This is the front wall of a 60 inch mowing deck. It guards the blades from ahead and joins the top plate, the sides and the front roller forks.

Datum: the middle of the top plate's front edge, on its underside.
- The plate's edge is straight to 505 mm each side, then sweeps back 75 mm by 785 mm.
- Side plates stand with their inner faces at ±781 mm.
- Two pairs of roller forks are welded on ahead of the wall, each pair spanning 361 to 499 mm from the middle.
- The blades' undersides run 100 mm below the datum; the nearest tip passes 24 mm behind it. Except behind the rollers, the wall must hide them.
- A baffle inside has M8 threads at x = -240, -40 and 160, 67 mm down.
- Each roller may push up with 680 N; stones and stumps strike the wall.
- 40 a year, working in wet grass.

One folded sheet follows the plate's whole edge, so the front needs no welded corners. I use 4 mm S355, because this wall meets the stumps first. Two upright folds turn the wings back by 15 degrees, and they end against the side plates.

The wall itself goes down 82 mm, which would leave the blades in view. Below it, 45 degree lips reach forward and down to 106 mm, about 6 mm lower than the blades. They also stiffen what would be a long free edge.

The lip is in three pieces. The middle one ends at 352 mm and the outer ones start beyond 505, so both clear the roller forks. In those gaps the rollers stand before the opening.

The wall's inner face lies 4 mm behind the datum, so the nearest blade tip passes it by 20 mm. Three 9 mm holes take the baffle's screws.

The part in CadQuery (millimetres):

```python
"""Deck front. The brief's datum lies at (0, -400, 150) here; x runs to the right as seen from ahead, y to the back and z up."""

import math
import cadquery as cq

DECK_TOP, DECK_LOW, DECK_T = 154, 44, 4
DECK_X, DECK_FRONT, DECK_FLAT, DECK_SWEEP = 785, -400, 505, 75
LIP, LIP_X = 24, 352
BLADE_AT = [(502, 65), (0, -115), (-502, 65)]
CHAMBER_R = 275
BAFFLE_SCREWS = [(x, 83) for x in (-240, -40, 160)]
BEND_R = 5  # inside radius of the folds

DECK_UNDER = DECK_TOP - DECK_T
SIDE_X = BLADE_AT[0][0] + CHAMBER_R + DECK_T  # inner face of the side plates

knee, end = DECK_LOW + LIP, SIDE_X
y_end = DECK_FRONT + DECK_SWEEP * (end - DECK_FLAT) / (DECK_X - DECK_FLAT)
sweep = math.atan2(DECK_SWEEP, DECK_X - DECK_FLAT)
bend_z = knee + BEND_R * math.tan(math.radians(22.5))  # where the lips start to bend out of the upright sheet


def lip(width):
    """A lip folded 45 degrees forward, centred on x = 0, with the front of the upright sheet at y = 0."""

    def on_bend(radius, angle):
        a = math.radians(angle)
        return (-BEND_R + radius * math.cos(a), bend_z - radius * math.sin(a))

    tip = (3 - LIP, knee + 3 - LIP)
    step = DECK_T * math.sqrt(0.5)
    outer = BEND_R + DECK_T
    return (
        cq.Workplane("YZ")
        .moveTo(0, bend_z)
        .threePointArc(on_bend(BEND_R, 22.5), on_bend(BEND_R, 45))
        .lineTo(*tip)
        .lineTo(tip[0] + step, tip[1] - step)
        .lineTo(*on_bend(outer, 45))
        .threePointArc(on_bend(outer, 22.5), on_bend(outer, 0))
        .close()
        .extrude(width / 2, both=True)
    )


# upright sheet: flat middle and swept wings
back_flat = DECK_FLAT - DECK_T * math.tan(sweep / 2)
back_end = (end - DECK_T * math.sin(sweep), y_end + DECK_T * math.cos(sweep))
right = [(DECK_FLAT, DECK_FRONT), (end, y_end), back_end, (back_flat, DECK_FRONT + DECK_T)]
left = [(-x, y) for x, y in reversed(right)]
front = (
    cq.Workplane("XY", origin=(0, 0, bend_z))
    .polyline(right + left)
    .close()
    .extrude(DECK_UNDER - bend_z)
)
front = (
    front.edges("|Z")
    .filter(lambda e: abs(e.Center().y - (DECK_FRONT + DECK_T)) < 0.01)
    .fillet(BEND_R)
)
front = front.edges("|Z").edges("<Y").fillet(BEND_R + DECK_T)

# lips along the lower edge
front = front.union(lip(2 * LIP_X).translate((0, DECK_FRONT, 0)))
wing_lip = lip(math.hypot(end - DECK_FLAT, y_end - DECK_FRONT) - 2 * 8)
for s in (1, -1):
    front = front.union(
        wing_lip.rotate((0, 0, 0), (0, 0, 1), s * math.degrees(sweep))
        .translate((s * (DECK_FLAT + end) / 2, (DECK_FRONT + y_end) / 2, 0))
    )

# baffle screws
front = front.cut(
    cq.Workplane("XZ", origin=(0, DECK_FRONT, 0))
    .pushPoints(BAFFLE_SCREWS)
    .circle(9 / 2)
    .extrude(15, both=True)
)

result = front
```
